- Fixed axle on a robot's forearm, on which a bell crank with a belt pulley swings.
- Datum: the forearm's outer face, aluminium, with a bore 25 mm wide and 10 mm deep, chamfered to 26 mm at its mouth, and an M8 thread below it.
- Bearings: two 6005 (25 x 47 x 12 mm) side by side, from 25 to 49 mm above the face.
- Belt: pulls with 2.0 kN all the time and 2.5 kN in a hard stop, 45 mm above the face.
- Rod on the crank: up to 2.1 kN, 9 mm above the face; it can add to the belt's pull.
- Screw heads are sunk in the forearm from 43 mm radius outward.
- Room for the foot: the crank's underside is 17 mm above the face, and the rod stays over 40 mm from the axis.
- The axle must not work loose.
- Quantity: 50 a year.

In a hard stop the axle's foot sees 2.5 x 45 + 2.1 x 9 = 131 Nm. One countersunk M8 screw of class 10.9 through the middle, tightened to 17 kN, has to keep that joint closed.

On a foot of only 31 mm, the joint would start to open at 112 Nm. A rigid 60 mm flange would raise this to 17,000 x (60² + 26²) / (8 x 60) = 151 Nm, and stays inside the sunk screw heads.

The clamping force spreads beyond the collar by about the flange's thickness. A flange only 4 mm thick would bend and bear on some 39 mm, and the joint would open at 17,000 x (39² + 26²) / (8 x 39) = 120 Nm, 11 Nm too soon. So the flange is 14 mm thick: it bears on 59 mm and holds to 17,000 x (59² + 26²) / (8 x 59) = 150 Nm, 3 mm clear of the crank.

The axle is turned from C45 in one piece. Above the flange, a 31 mm collar carries the bearings' inner rings at 25 mm height. At the collar's root, 14 mm above the face, the belt's 2.5 x 31 and at most 2.1 x 5 from the rod make 88 Nm, which gives 30 MPa. The pilot below is 9.8 mm long, so the flange seats before the pilot touches bottom. The journal is 0.2 mm shorter than the two bearings, so a washer under the screw clamps the rings. The bore is 8.5 mm.

The model, in CadQuery:

```python
"""Elbow axle."""

import cadquery as cq

SLIP = 0.04  # comes off a spigot
PRESS = 0.01  # goes on a bearing's journal
LEAD = 0.5  # lead-in chamfer
RED_L = 79
RED_OUT_SEAT = 3
ARM_X = -10
OUTPUT_X = ARM_X + RED_L - RED_OUT_SEAT  # face of the turret's upright and of the forearm's hub
HUB_L = 20
FORE_T = 35
FORE_H = HUB_L + FORE_T
FORE_X = OUTPUT_X + FORE_H  # the face that carries the linkage
PINCH = 0.2
CRANK_X = FORE_X + 33  # the faces of bell crank and pitch hub that carry the pulleys
BELL_FLOOR = -8
BELL_BEARING = (25, 47, 12)  # 6005
AXLE_PILOT = 10
AXLE_COLLAR_D = 31
AXLE_FLANGE_D, AXLE_FLANGE_T = 60, 14  # so thick that the screw's clamping force spreads almost to the rim
AXLE_COLLAR = CRANK_X + BELL_FLOOR - FORE_X


def pin(m, pilot_d, pilot_l, collars, journal_d, width):
    """A hollow pin round a screw: pilot below z = 0, collars (diameter, top) above, then a journal just shorter than its bearings."""
    body = cq.Workplane("XY").circle((pilot_d - SLIP / 2) / 2).extrude(PINCH - pilot_l)
    z = 0
    for d, end in [*collars, (journal_d + PRESS, collars[-1][1] + width - PINCH)]:
        body = body.union(cq.Workplane("XY", origin=(0, 0, z)).circle(d / 2).extrude(end - z))
        z = end
    return body.faces("<Z or >Z").edges().chamfer(LEAD).faces(">Z").workplane().hole(m + 0.5)


result = pin(8, BELL_BEARING[0], AXLE_PILOT, [(AXLE_FLANGE_D, AXLE_FLANGE_T), (AXLE_COLLAR_D, AXLE_COLLAR)], BELL_BEARING[0], 2 * BELL_BEARING[2])
```
